This part holds the lid of a pool robot shut and lets one finger open it.

Datum: its pivot axis, with the lid shut; y points back, z up. The lid carries it in two open cradles, 4.25 mm wide, centred at x ±52. The body has a wall at y -5.5 with a pocket 50 mm wide and 3.5 deep, whose ceiling lies at z -26. A spring of 6 mm diameter pushes up with 9 N at y 13, and its upper end sits at z -1.5. The part may swing 12°: behind the pivot, a stop in the lid lies over it at y 13, z 1.5, and a floor lies under it at z -5.

Between the cradles there are 98 mm of room in the lid, and the floor of the bay below lies at z -41. A finger comes from the front; 8 N should open it. The lid should shut by a push alone. Turned over, the lid of 0.4 kg hangs on this part. Chlorine and sun; 40,000 a year.

Acetal slides well and springs back, so pivots, hook and paddle can be one moulding. It parts in its middle plane. The pivots taper from 5 mm at the middle to 4 mm at the cradles, which is their draft.

The hook hangs down to the pocket and reaches 2.5 mm behind the wall. At 12° its tip moves 26.5 x sin 12° = 5.5 mm, so it comes fully free. The hook bears on the ceiling ahead of the pivot, so a lid that pulls upward doesn't open it, but presses its tail on the stop. Its sloping underside lets it snap shut by a push.

The finger's paddle reaches 25 mm forward. The spring acts 13 mm behind the pivot and the finger pulls at the paddle's ribs, about 19 mm ahead of it, so the spring alone takes 9 x 13 / 19 = 6.2 N. But the finger also lifts the lid, whose front weighs about 2 N, and the rest of its pull presses the hook on the ceiling. That load acts up to 5.5 mm ahead of the pivot, and its friction, at a coefficient of 0.2, 26.5 mm below it: together 5.5 + 0.2 x 26.5 = 10.8 mm. Opening thus takes (9 x 13 - 2 x 10.8) / (19 - 10.8) = 11.6 N, which misses the 8 N.

The spring must be weaker: with 5 N, opening starts at (5 x 13 - 2 x 10.8) / (19 - 10.8) = 5.3 N. The hook is free at 5.4°, where the spring is 1.2 mm shorter and only the hook's tip still bears, 3 mm ahead of the pivot, which makes 3 + 0.2 x 26.5 = 8.3 mm. With a rate of 2 N/mm at most, the spring then pushes with 5 + 2 x 1.2 = 7.4 N, and the finger needs (7.4 x 13 - 2 x 8.3) / (19 - 8.3) = 7.4 N. The finger pulls the paddle up, and three ribs on its underside give grip. The hook is 44 mm wide, which leaves 3 mm on each side of it in the pocket.

The model, in CadQuery:

```python
"""Latch. About its pivot, as it lies with the lid shut."""

import math
import cadquery as cq

FINE_DRAFT = 0.6
PIN_D = 4
LATCH_BAY_Y = -145.5
CATCH_HALF = 25
CATCH_Z = 226
LATCH_HALF = 48
LATCH_Y = -140
LATCH_Z = 252
TAN = lambda degrees: math.tan(math.radians(degrees))
UP = (0, 0, 1)
LEFT = (1, 0, 0)
RIGHT = (-1, 0, 0)


def oblong(x0, x1, y0, y1):
    return [(x0, y0), (x1, y0), (x1, y1), (x0, y1)]


def inset(points, distance):
    """The same corners, moved inward."""
    corners = [cq.Vector(*p) for p in points]
    sides = list(zip(corners, [*corners[1:], corners[0]]))
    if sum(a.cross(b).z for a, b in sides) < 0:
        distance = -distance
    normals = [cq.Vector(*UP).cross(b - a).normalized() for a, b in sides]
    moved = [p + (a + b) * (distance / (1 + a.dot(b))) for p, a, b in zip(corners, [normals[-1], *normals], normals)]
    return [(p.x, p.y) for p in moved]


def drafted(points, plane, height, draft):
    """A prism from an outline; it narrows away from its plane."""
    return (
        cq.Workplane(plane)
        .polyline(points).close()
        .workplane(offset=height)
        .polyline(inset(points, abs(height) * TAN(draft))).close()
        .loft(ruled=True)
    )


def peg(base, way, length, d, draft):
    """A round of diameter d at its base, which narrows along its way by the draft."""
    return cq.Workplane(obj=cq.Solid.makeCone(d / 2, d / 2 - length * TAN(draft), length, cq.Vector(*base), cq.Vector(*way)))


def from_middle(points, half_width):
    """A side profile, drawn both ways from the parting at x = 0 with draft."""
    return drafted(points, "YZ", -half_width, FINE_DRAFT).union(drafted(points, "YZ", half_width, FINE_DRAFT))


catch_y, catch_z = LATCH_BAY_Y - LATCH_Y, CATCH_Z - LATCH_Z - 0.5

latch = from_middle([(0.5, 7.5), (-14, -0.5), (-25, -10), (-24, -13.5), (-12, -3.5), (-3, 0.5), (0.5, 0.5)], LATCH_HALF)  # paddle

for y, z in ((-15.5, -6), (-18.7, -8.7), (-21.9, -11.3)):  # ribs for the fingers
    latch = latch.union(from_middle([(y - 2.2, z - 0.2), (y + 0.9, z - 1.5), (y + 0.2, z + 1.8)], LATCH_HALF - 10))

for s in (-1, 1):
    latch = latch.cut(
        cq.Workplane("XY", origin=(0, 0, -20))
        .polyline([(s * (LATCH_HALF - 9), -26), (s * (LATCH_HALF + 1), -26), (s * (LATCH_HALF + 1), -15)])
        .close()
        .extrude(30)
    )

hook = [
    (-12.5, -2),
    (-12.5, catch_z - 1.5),
    (-10, catch_z - 4.4),
    (catch_y - 0.8, catch_z - 4.4),
    (catch_y + 2.5, catch_z - 0.8),
    (catch_y + 2.5, catch_z),
    (-9, catch_z),
    (-9, -0.5),
]
latch = latch.union(from_middle(hook, CATCH_HALF - 3))
latch = latch.union(from_middle(oblong(-1, 17, -1.5, 1.5), 9))  # tail for the spring

for way in (LEFT, RIGHT):
    latch = latch.union(peg((0, 0, 0), way, LATCH_HALF + 6, PIN_D + 1, 0.55))

result = latch
```
